Body of a small electric two-jaw gripper, holding motor, guides and controller. Datum: base centre, z up, x along jaw travel; mm.

- Motor: 42 square, 48 long, face up at z 77; 22 pilot, M3 on 31 square. Its lead outlet, 10 wide, reaches x 25.5 at z 29 to 35.
- Two rails, 5 x 55, seated at z 82, y ±13, located on their outer sides; M2 at x ±7.5, ±22.5.
- Racks and carriages sweep x ±23, y ±20 above z 83.5.
- 3 mm stop pins at (24.5, 6.5) and (−24.5, −6.5).
- Guide head, 64 x 46, on z 88: M4 on 51 x 36, 2.02 pins at x ±29.
- Bracket at −y: M4 on 50 x 36 around z 44, dowels 3 mm at x ±25.
- Base: adapter, M4 on 56 x 38; cover 3 thick, M2.5 on 50 x 24.
- Board 41 square at z 17.4; wires pass both x ends.
- EMC gland M16 x 1.5 at −x, z 19.5; it bonds the cable's shield to the housing.
- Jammed carriages: one pulls, one presses, 431 N.
- 500 yearly.

Motor and rails must keep their distance, since it sets the gear mesh. One piece of 6061-T6, milled from bar and anodised, therefore carries both on a 6 mm deck, with no joint between them.

The section matches the head. Beside the motor the walls are 1.7 mm. At the x ends they are 10.5 mm, which takes the bracket's threads. The motor pocket is 43 x 42.6 mm, and its 8.5 mm corners let a 16 mm cutter reach the 77 mm depth. That long reach is the costly cut.

Each rail lies in a bed 6 mm wide and 1 mm deep, against the outer flank. The motor's screw heads sink 4.2 mm into the deck and stay below the rails. A bay 54 mm long and 37 mm high lets wires pass the board, and leaves 5 mm of wall for the gland's thread. Anodised all over, the housing would be insulated from the gland and so from the cable's shield. The M16 thread is therefore masked with a screwed-in plug during anodising and stays bare, so the tightened gland bears on metal.

On the bracket face one dowel gets a round hole and the other a 5 mm slot, so their spacing can vary. The cover sits in a 3.2 mm recess, clear of the adapter.

The part in CadQuery (millimetres):

```python
"""Housing."""

from math import radians, tan
import cadquery as cq


def grid(dx, dy):
    """The four corners of a centred hole pattern."""
    return [(-dx / 2, -dy / 2), (dx / 2, -dy / 2), (dx / 2, dy / 2), (-dx / 2, dy / 2)]


def oblong(width, depth, radius=0, at=(0, 0)):
    """Corners (x, y, radius) of a rectangle, anticlockwise."""
    return [(at[0] + x, at[1] + y, radius) for x, y in grid(width, depth)]


def octagon(width, depth, cut, radius=0):
    """Corners (x, y, radius) of a rectangle with chamfered corners, anticlockwise."""
    x, y = width / 2, depth / 2
    half = [(cut - x, -y), (x - cut, -y), (x, cut - y), (x, y - cut)]
    return [(side * u, side * v, radius) for side in (1, -1) for u, v in half]


def turned(corners):
    """The corners turned half round about the centre."""
    return [(-x, -y, radius) for x, y, radius in corners]


PITCH = {2: 0.4, 2.5: 0.45, 3: 0.5, 4: 0.7, 16: 1.5}
TAP_DRILL = {2: 1.6, 2.5: 2.05, 3: 2.5, 4: 3.3, 16: 14.5}
CLEARANCE = {2: 2.4, 2.5: 2.9, 3: 3.4, 4: 4.5}
COUNTERBORE = {2: 4.2, 2.5: 5.5, 3: 6, 4: 7.5}
TAP_RUNOUT = 3  # pitches of drilled hole under a blind thread
REAM_RUNOUT = 0.6
DRILL_POINT = 140
PIN_TIGHT = 0.02  # a pin pressed into aluminium has its hole reamed so much under size
BODY_W, BODY_D, BODY_CORNER = 64, 46, 2.5
BODY_OUTLINE = octagon(BODY_W, BODY_D, BODY_CORNER)
HOUSING_H = 88
EDGE = 0.5
LEAD_IN = 0.3
MOUNT_M, MOUNT_DEPTH = 4, 6
MOUNT_DX, MOUNT_DZ, MOUNT_Z = 50, 36, HOUSING_H / 2
MOUNT_HOLES = [(x, MOUNT_Z + z) for x, z in grid(MOUNT_DX, MOUNT_DZ)]
MOUNT_PIN, MOUNT_PIN_DEPTH, MOUNT_SLOT = 3, 3, 5
BASE_HOLES = grid(56, 38)  # threads for a wrist adapter
POCKET_W, POCKET_D, POCKET_R = 43, 42.6, 8.5  # room for motor and board
POCKET_OUTLINE = oblong(POCKET_W, POCKET_D, POCKET_R)
BAY_W, BAY_D, BAY_R, BAY_H = 54, 20, 5.5, 37  # cable way past the board
BAY_OUTLINE = oblong(BAY_W, BAY_D, BAY_R)
HEAD_H = 17
CHANNEL_DEPTH = 8.5
FLOOR_Z = HEAD_H - CHANNEL_DEPTH
HEAD_SCREW_M = 4
HEAD_SCREWS = grid(51, 36)
HEAD_THREAD = 10
HEAD_DOWEL, HEAD_DOWEL_L, HEAD_DOWEL_X = 2, 10, 29
HEAD_DOWELS = [(-HEAD_DOWEL_X, 0), (HEAD_DOWEL_X, 0)]
STROKE = 26
TRAVEL = STROKE / 2
GUIDE_H, GUIDE_Y = 6, 13
RAIL_W = 5
RAIL_PITCH = 15
RAIL_HOLES = [(n - 1.5) * RAIL_PITCH for n in range(4)]
RAIL_SCREWS = [(side * x, side * GUIDE_Y) for side in (1, -1) for x in RAIL_HOLES]
GUIDE_SCREW_M = 2
RAIL_THREAD = 3.9
RACK_T = 4
RACK_END = 10
STOP_PIN = 3
STOP_SEAT = 6
STOP_Y = 6.5
STOP_X = RACK_END + TRAVEL + STOP_PIN / 2
STOP_PINS = [(STOP_X, STOP_Y), (-STOP_X, -STOP_Y)]
TAIL_T = 4.5
ROOM_W = 41
ROOM_R = 2.1
WELL_L, DOWEL_BOSS, DOWEL_BOSS_X = 59.4, 8, HEAD_DOWEL_X - 1.5 * HEAD_DOWEL
WELL_END = [(WELL_L / 2, -ROOM_W / 2, ROOM_R), (WELL_L / 2, -DOWEL_BOSS / 2, ROOM_R), (DOWEL_BOSS_X, -DOWEL_BOSS / 2, 1),
            (DOWEL_BOSS_X, DOWEL_BOSS / 2, 1), (WELL_L / 2, DOWEL_BOSS / 2, ROOM_R), (WELL_L / 2, ROOM_W / 2, ROOM_R)]
WELL_OUTLINE = WELL_END + turned(WELL_END)
BED_W, BED_DEPTH, DECK_T = 6, 1, 6  # each rail lies against the outer flank of its bed
RAIL_BEDS = [oblong(WELL_L, BED_W, ROOM_R, (0, side * (GUIDE_Y + (RAIL_W - BED_W) / 2))) for side in (1, -1)]
RAIL_Z = HOUSING_H + FLOOR_Z - TAIL_T - RACK_T - GUIDE_H
DECK_Z = RAIL_Z + BED_DEPTH
POCKET_H = DECK_Z - DECK_T
MOTOR_PILOT = 22
MOTOR_HOLES = grid(31, 31)
MOTOR_SCREW_M = 3
MOTOR_SCREW_SINK = 4.2
COVER_T = 3
COVER_SINK = 0.2
RECESS_W, RECESS_CORNER, RECESS_H = 58.4, 8, COVER_T + COVER_SINK
RECESS_OUTLINE = octagon(RECESS_W, POCKET_D, RECESS_CORNER, BAY_R)
COVER_SCREW_M = 2.5
COVER_THREAD = 6
COVER_SCREWS = grid(50, 24)
GLAND_M = 16
GLAND_Z = 19.5


def draw(corners):
    """A sketch through corners (x, y, radius), each rounded by its radius."""
    points = [corner[:2] for corner in corners]
    outline = cq.Sketch().polygon(points + points[:1])
    for x, y, radius in corners:
        if radius:
            outline = outline.vertices(cq.selectors.NearestToPointSelector((x, y, 0))).fillet(radius).reset()
    return outline


def prism(corners, height, z=0):
    """The outline through the corners, extruded upwards from z."""
    return cq.Workplane("XY", origin=(0, 0, z)).placeSketch(draw(corners)).extrude(height)


def point_length(d):
    """The height of a drill's cone."""
    return d / 2 / tan(radians(DRILL_POINT / 2))


def ream_drill(d):
    """The drill that goes before a reamer."""
    return round(d - 0.2, 1)


def stepped_hole(d, depth, drill, drill_depth):
    """The room of a blind hole under z = 0: finished to depth, drilled further."""
    return (
        cq.Workplane("XZ")
        .polyline([(0, 0), (0, -drill_depth - point_length(drill)), (drill / 2, -drill_depth), (drill / 2, -depth),
                   (d / 2, -depth), (d / 2, 0)])
        .close()
        .revolve(360, (0, 0), (0, 1))
        .val()
    )


def tapped_hole(m, depth):
    return stepped_hole(m, depth, TAP_DRILL[m], depth + TAP_RUNOUT * PITCH[m])


def reamed_hole(d, depth):
    return stepped_hole(d, depth, ream_drill(d), depth + REAM_RUNOUT)


def lead_in(d):
    """The room of a chamfer at the mouth of a hole under z = 0."""
    return cq.Solid.makeCone(d / 2 - LEAD_IN, d / 2 + LEAD_IN, 2 * LEAD_IN, pnt=cq.Vector(0, 0, -2 * LEAD_IN))


def sink(body, plane, points, hole):
    """The body with the hole cut at each point of a workplane."""
    return body.cut(plane.pushPoints(points).eachpoint(lambda loc: hole.moved(loc), True))


front = cq.Workplane("XZ", origin=(0, -BODY_D / 2, 0))
base = cq.Workplane("XY").workplane(invert=True)
recess = cq.Workplane("XY", origin=(0, 0, RECESS_H)).workplane(invert=True)
motor_seat = cq.Workplane("XY", origin=(0, 0, POCKET_H)).workplane(invert=True)
deck = cq.Workplane("XY", origin=(0, 0, DECK_Z))
rail_bed = cq.Workplane("XY", origin=(0, 0, RAIL_Z))
top = cq.Workplane("XY", origin=(0, 0, HOUSING_H))

mount_thread, head_thread = tapped_hole(MOUNT_M, MOUNT_DEPTH), tapped_hole(HEAD_SCREW_M, HEAD_THREAD)
cover_thread, pin_seat = tapped_hole(COVER_SCREW_M, COVER_THREAD), reamed_hole(MOUNT_PIN, MOUNT_PIN_DEPTH)
dowel_seat, stop_seat = reamed_hole(HEAD_DOWEL, HEAD_DOWEL_L / 2), reamed_hole(STOP_PIN - PIN_TIGHT, STOP_SEAT)
rail_thread, thread_mouth, pin_mouth = tapped_hole(GUIDE_SCREW_M, RAIL_THREAD), lead_in(MOUNT_M), lead_in(MOUNT_PIN)

housing = prism(BODY_OUTLINE, HOUSING_H).faces("<Z").edges().chamfer(EDGE)

# Motor pocket, cable bay and the cover's recess
housing = (
    housing
    .cut(prism(POCKET_OUTLINE, POCKET_H))
    .cut(prism(BAY_OUTLINE, BAY_H))
    .cut(prism(RECESS_OUTLINE, RECESS_H))
)
housing = housing.newObject(housing.faces("<Z").val().innerWires()[0].Edges()).chamfer(LEAD_IN)
housing = sink(housing, recess, COVER_SCREWS, cover_thread)
housing = sink(housing, base, BASE_HOLES, mount_thread)

# Well for the guides; its deck has the rails' beds, the NEMA 17 seat and the head's threads
housing = housing.cut(prism(WELL_OUTLINE, HOUSING_H - DECK_Z, DECK_Z))
for bed in RAIL_BEDS:
    housing = housing.cut(prism(bed, BED_DEPTH, RAIL_Z))
housing = (
    housing.copyWorkplane(motor_seat)
    .pushPoints([(0, 0)])
    .cskHole(MOTOR_PILOT, MOTOR_PILOT + 2 * LEAD_IN, 90, DECK_T)
)
housing = (
    housing.copyWorkplane(deck)
    .pushPoints(MOTOR_HOLES)
    .cboreHole(CLEARANCE[MOTOR_SCREW_M], COUNTERBORE[MOTOR_SCREW_M], MOTOR_SCREW_SINK, DECK_T)
)
housing = sink(housing, deck, HEAD_SCREWS, head_thread)
housing = sink(housing, deck, STOP_PINS, stop_seat)
housing = sink(housing, rail_bed, RAIL_SCREWS, rail_thread)
housing = sink(housing, top, HEAD_DOWELS, dowel_seat)

# Mounting face: four threads and a dowel hole with chamfered mouths, and a dowel slot
housing = sink(housing, front, MOUNT_HOLES, mount_thread)
housing = sink(housing, front, MOUNT_HOLES, thread_mouth)
housing = sink(housing, front, [(-MOUNT_DX / 2, MOUNT_Z)], pin_seat)
housing = sink(housing, front, [(-MOUNT_DX / 2, MOUNT_Z)], pin_mouth)
housing = housing.cut(
    front.pushPoints([(MOUNT_DX / 2, MOUNT_Z)]).slot2D(MOUNT_SLOT, MOUNT_PIN).extrude(-MOUNT_PIN_DEPTH)
)

# Gland thread, M16 x 1.5 to EN 60423: masked during anodising, as its bare metal bonds the cable's shield
housing = housing.cut(
    cq.Workplane("YZ").pushPoints([(0, GLAND_Z)]).circle(GLAND_M / 2).extrude(-BODY_W / 2)
)

result = housing
```
